Job: hold a small gear motor, and take the thrust of the worm on its shaft. 50,000 a year.

Datum, mm: x from the worm's axis, y from the motor's mounting face toward the worm, z from the chassis floor. The worm's axis is at z 9.4.

- Motor: body 10 wide, 12 high; centring boss Ø4 x 0.8; two M1.6 threads at z 4.9 and 13.9.
- Worm: its thrust nose, Ø5.4, ends at y 1.55 and must find a face there. When a hand pushes on the stopped mechanism it presses with 80 N toward the motor.
- Chassis: M2 threads at (0,20.6) and (0,25.6); side wall at x 5.8.
- The worm's end bearing shares those screws, with its base at z 1.5, from y 14.6 to 28.1.
- A gear, Ø13, already stands at (-9,10.6) when the bracket is lowered in.
- A bay screw, Ø3, comes through the side wall at y 9.8, z 2, as far as x 5.2.

The thrust is what sizes this part: 80 N acts 8.65 mm above the middle of the foot. An L of 1.5 mm galvanised DX51D, 11 mm wide, sees 80 x 8.65 / (11 x 1.5²/6) = 168 MPa at the bend. That is below the sheet's tensile strength of at least 270 MPa, but a test should show that it does not stay bent.

The upright stands between motor and worm. A 4.2 mm hole centres the motor's boss, and the nose bears on the steel round it, 0.05 mm away at rest. The thrust then goes into the bracket and not into the motor's gearbox.

The foot runs back under the worm to the two screws. A round bite of 13.4 mm diameter lets it down past the gear, and a shallow scallop clears the bay screw.

The bracket is stamped. The two motor holes are drilled after bending, because the lower one lies so close to the bend that it would be pulled out of round.

The model, in FreeCAD:

```python
"""Motor bracket, drawn in the whole machine's coordinates.

The brief's datum lies at (WORM_X, MOTOR_Y, FLOOR) = (63.84, 37.9, 8); the axes point the same way.
"""

import FreeCAD as App
import Part
from FreeCAD import Vector

WIDTH = 146.05


def about(middle, size):
    return middle - size / 2, middle + size / 2


MOUNT_Y = (47.7, 127)
MOUNT_DEPTH = 4.5
FLOOR = 8
WORM_M = 0.5
WHEEL_TEETH = 24
WORM_D = 6
RACK_M, PINION_TEETH, PINION_SHIFT = 0.8, 12, 0.3
PINION_R = RACK_M * PINION_TEETH / 2
RACK_X = 49.8
GEAR, GEAR_Z, GEAR_FACE = (RACK_X + PINION_R + PINION_SHIFT * RACK_M, 48.5), 11.4, 4
WORM_X = GEAR[0] + (WORM_M * WHEEL_TEETH + WORM_D) / 2
WORM_Z = GEAR_Z + 1.5 * GEAR_FACE
MOTOR_Y, BRACKET_T, MOTOR_HOLES, MOTOR_HOLE_D = 37.9, 1.5, 9, 1.8
BRACKET_SCREWS = [(WORM_X, 58.5), (WORM_X, 63.5)]
BEND_R = 1.2  # inside the bend


def posts(places, d, high, direction):
    """Round posts, d across, that stand on the given points."""
    return [Part.makeCylinder(d / 2, high, place, direction) for place in places]


def fillet_nearest(shape, point, radius):
    """Fillet the edge whose middle lies nearest to the point."""
    edge = min(shape.Edges, key=lambda e: e.CenterOfMass.distanceToPoint(point))
    return shape.makeFillet(radius, [edge])


drilled = True

up, back = Vector(0, 0, 1), Vector(0, 1, 0)
end, top = BRACKET_SCREWS[1][1] + 3.5, WORM_Z + 7.5

left, right = about(WORM_X, 11)
profile = [
    (MOTOR_Y, FLOOR),
    (end, FLOOR),
    (end, FLOOR + BRACKET_T),
    (MOTOR_Y + BRACKET_T, FLOOR + BRACKET_T),
    (MOTOR_Y + BRACKET_T, top),
    (MOTOR_Y, top),
]
outline = Part.makePolygon([Vector(left, y, z) for y, z in profile + profile[:1]])
bracket = Part.Face(outline).extrude(Vector(right - left, 0, 0))
bracket = fillet_nearest(bracket, Vector(WORM_X, MOTOR_Y + BRACKET_T, FLOOR + BRACKET_T), BEND_R)
bracket = fillet_nearest(bracket, Vector(WORM_X, MOTOR_Y, FLOOR), BEND_R + BRACKET_T)

cuts = posts([Vector(x, y, FLOOR) for x, y in BRACKET_SCREWS], 2.4, BRACKET_T, up)
cuts += posts([Vector(*GEAR, FLOOR)], 13.4, BRACKET_T, up)  # passes the worm wheel on its way in
cuts += posts([Vector(WIDTH / 2, MOUNT_Y[0], FLOOR)], 2 * MOUNT_DEPTH, BRACKET_T, up)  # passes the bay's screw
cuts += posts([Vector(WORM_X, MOTOR_Y, WORM_Z)], 4.2, BRACKET_T, back)
if drilled:
    cuts += posts([Vector(WORM_X, MOTOR_Y, z) for z in about(WORM_Z, MOTOR_HOLES)], MOTOR_HOLE_D, BRACKET_T, back)

result = bracket.cut(cuts)
Part.show(result)
```
